Design the cage of a screw terminal for a 125 A contactor. It surrounds a flat copper contact, 12 mm wide and 5 mm thick, and has to clamp one conductor on the front and another on the back of it with a single M8 screw. Either may be a 35 mm² ferrule, 7.8 mm across as crimped, or a thin control wire. The shroud's cable holes are 9.5 mm square. Current flows from ferrule to copper, so the cage only has to bear the clamping force.

The screw pushes a pressure plate, 12 mm wide and 2.5 mm thick, which must not turn. The cage stands loose in a plastic well, 18.6 x 16.5 mm at its floor. With the back of the copper as zero, that floor is at -14 mm and the cover at +39.5 mm. The cage must be free to shift with whatever is clamped. The panel takes 16,000 of these a year.

One screw can clamp both sides only if the cage floats: as the screw pushes the front conductor onto the copper, the cage's floor draws the rear one up against its back.

The window is 12.8 mm wide, which passes the copper and keeps the 12 mm pressure plate from turning. Its height is two cable rooms, the copper and the plate: 2 x 9.5 + 5 + 2.5 = 26.5 mm.

At 17.6 x 16 mm the cage slides in its well, with side walls of 2.4 mm. The floor is 4 mm thick. The roof is 8 mm, to give the M8 thread one diameter of length. Overall it is 38.5 mm high. With nothing behind the copper its top is at 34.5 mm, 5 mm below the cover.

The section is the same all along the window, so steel powder can be pressed to shape in that direction and sintered, with no cutting but the threaded hole. Zinc plating protects it from rust.

The model, in OpenSCAD:

```openscad
// Lug. Floating double cage: its floor draws one conductor against the strap's back as the pressure plate clamps another on the front.

$fn = 96;

STRAP_W = 12;
STRAP_T = 5;
LUG_W = 17.6;
LUG_L = 16;
LUG_FLOOR = 4;
LUG_ROOF = 8;
CABLE_ROOM = 9.5;
JAW_T = 2.5;
LUG_WINDOW = 2 * CABLE_ROOM + STRAP_T + JAW_T;

eps = 0.01;

// Rounded rectangle, centred on x, standing on y = 0.
module rounded_rectangle(w, h, r) {
    offset(r = r)
        translate([-w / 2 + r, r])
            square([w - 2 * r, h - 2 * r]);
}

module lug() {
    difference() {
        rotate([90, 0, 0])
            linear_extrude(height = LUG_L, center = true)
                difference() {
                    translate([0, -LUG_FLOOR])
                        rounded_rectangle(LUG_W, LUG_FLOOR + LUG_WINDOW + LUG_ROOF, 1);
                    rounded_rectangle(STRAP_W + 0.8, LUG_WINDOW, 0.4);
                }
        translate([0, 0, LUG_WINDOW - eps])
            cylinder(d = 8, h = LUG_ROOF + 2 * eps);  // M8
    }
}

lug();
```
